The head of a magnifier lamp holds a lens, a ring of lights and a folding cover at the end of a tubular arm. Its datum is the crossing of the lens's upright axis with the arm's axis. The arm is 18 mm across and ends 86 mm behind the datum; a 3.1 mm hole in its underside, 10 mm from that end, takes the tip of a locking screw, and its lead must reach the lights. The glass lens is 100 mm across, 3.2 mm thick at its edge and 13 mm in its middle, and weighs 160 g. The light board is a ring of 53 to 64 mm radius with three screws at 58.5 mm; under it goes a 2 mm diffuser of 52.7 to 65.3 mm radius. Dabs of silicone hold lens and diffuser. The cover is 148 mm across and 4 mm thick, lies shut with its mid-height level with the datum, turns on two 3 × 24 mm spring pins 71 mm behind the datum and 1.2 mm above it, and should rest open at 135°. The lamp works in a warm room, is pulled about by its head all day, and 150 are built a year.

Lens seat, light chamber, arm socket and a slanting lead passage in one body suit laser sintering: PA12 needs no tool, and loose powder leaves through the openings. Only the hinge pins' holes are drilled afterwards, to 3 mm, as they must grip.

The lens drops in from above onto a 2.3 mm ledge, so it cannot fall out downward, and 96 mm stays clear. The seat is 100.6 mm across, as sintering holds about ±0.3 mm on that size: the smallest seat, 100.3 mm, still takes the glass, while of seats drawn at 100.2 mm some would come out at 99.9 mm and not take it. The lights sit in a ring chamber that is open below, with a 2 mm step for the diffuser. A wall of 2.2 mm separates chamber and lens.

The body tapers from 148 mm, the cover's size, to 136 mm at the bottom. At the rear a neck 54 mm wide takes 18 mm of the arm in an 18.3 mm bore, with a hole from below for a threaded insert and its locking screw. A 5 mm passage leads from the socket to the lights. The neck's sloping front is the cover's rest at 135°.

The model, in FreeCAD:

```python
"""Lamp head."""

import math
import FreeCAD as App
import Part
from FreeCAD import Vector

SIDES = (-1, 1)
UP = Vector(0, 0, 1)
FORE = Vector(0, -1, 0)


def tan(degrees):
    return math.tan(math.radians(degrees))


def sin(degrees):
    return math.sin(math.radians(degrees))


def cos(degrees):
    return math.cos(math.radians(degrees))


def level(points, z):
    return [Vector(x, y, z) for x, y in points]


def bore(at, way, d, depth):  # way: into the work
    return Part.makeCylinder(d / 2, depth, at, way)


def bores(points, way, d, depth):
    return [bore(point, way, d, depth) for point in points]


BOSS_BORE = 4
ARM_D = 18
HEAD_R = (74, 68)
HEAD_Z = (-2, -24)
CAP_T = 4
NECK_W, NECK_Y, NECK_Z, SOCKET_Y, NECK_SCREW = 54, (62, 104), (-16, 15), 86, 96
FLAP_PIN = (71, 1.2)
FLAP_OPEN = 135
FLAP_PIN_D = 3
FLAP_PIN_IN = 16
LENS_R, LENS_Z, RING_R, RING_Z, DIFFUSER_R, DIFFUSER_T = 50, -11, (53, 64), -12, (52.7, 65.3), 2
RING_SCREWS = [(58.5 * cos(a), 58.5 * sin(a)) for a in (30, 150, 270)]

FLAP_NOSE = 3.5
HEAD_BORES = [bore(Vector(side * NECK_W / 2, *FLAP_PIN), Vector(-side, 0, 0), FLAP_PIN_D, FLAP_PIN_IN) for side in SIDES]
LEAD_IN, LEAD_OUT = Vector(0, SOCKET_Y + 1, -3), Vector(0, RING_R[1] - 2, -8.5)

(top, bottom), (pin_y, pin_z) = HEAD_Z, FLAP_PIN
lean, face = tan(FLAP_OPEN - 90), (CAP_T / 2 - pin_z) / cos(FLAP_OPEN - 90)  # the open cover lies on the neck's slope

head = Part.makeCone(HEAD_R[1], HEAD_R[0], top - bottom, Vector(0, 0, bottom))
head = head.makeFillet(1.5, [e for e in head.Edges if e.CenterOfMass.z < bottom + 0.01])

slope_y = pin_y + face + (NECK_Z[1] - pin_z) * lean
outline = [
    (NECK_Y[0], NECK_Z[0]),
    (NECK_Y[1], NECK_Z[0]),
    (NECK_Y[1], NECK_Z[1]),
    (slope_y, NECK_Z[1]),
    (pin_y + face + (top - pin_z) * lean, top),
    (NECK_Y[0], top),
]
points = [Vector(-NECK_W / 2, y, z) for y, z in outline]
neck = Part.Face(Part.makePolygon(points + points[:1])).extrude(Vector(NECK_W, 0, 0))
corner = Vector(0, slope_y, NECK_Z[1])
neck = neck.makeFillet(12, [e for e in neck.Edges if e.CenterOfMass.distanceToPoint(corner) < 0.01])
neck = neck.makeFillet(4, [e for e in neck.Edges
                           if abs(e.CenterOfMass.x) < 0.01 and e.CenterOfMass.y > NECK_Y[1] - 0.01])
nose = Part.makeCylinder(FLAP_NOSE, NECK_W, Vector(-NECK_W / 2, *FLAP_PIN), Vector(1, 0, 0))
head = head.fuse(neck.fuse(nose).removeSplitter()).removeSplitter()

# takes the lens even if sintered 0.3 under size
seat = LENS_Z - 0.4
head = head.cut(Part.makeCylinder(LENS_R + 0.3, top - seat, Vector(0, 0, seat)))
head = head.cut(Part.makeCylinder(LENS_R - 2, top - bottom, Vector(0, 0, bottom)))

inner, outer, ledge = DIFFUSER_R[0] - 0.2, DIFFUSER_R[1] + 0.2, bottom + DIFFUSER_T
channel = Part.makeCone(outer - 1, outer + 2, top - 3 - ledge, Vector(0, 0, ledge))
channel = channel.fuse(Part.makeCylinder(outer, DIFFUSER_T, Vector(0, 0, bottom)))
channel = channel.cut(Part.makeCylinder(inner, top - bottom, Vector(0, 0, bottom)))
head = head.cut(channel)

posts = [Part.makeCylinder(3, top - 1 - RING_Z, point) for point in level(RING_SCREWS, RING_Z)]
head = head.multiFuse(posts).removeSplitter()

lead = LEAD_OUT - LEAD_IN
for hole in [
    *bores(level(RING_SCREWS, RING_Z), UP, 1.7, 6),
    *HEAD_BORES,
    bore(Vector(0, NECK_Y[1], 0), FORE, ARM_D + 0.3, NECK_Y[1] - SOCKET_Y),
    bore(Vector(0, NECK_SCREW, NECK_Z[0]), UP, BOSS_BORE, -NECK_Z[0]),
    bore(LEAD_IN, lead, 5, lead.Length),
]:
    head = head.cut(hole)

result = head.removeSplitter()
Part.show(result)
```
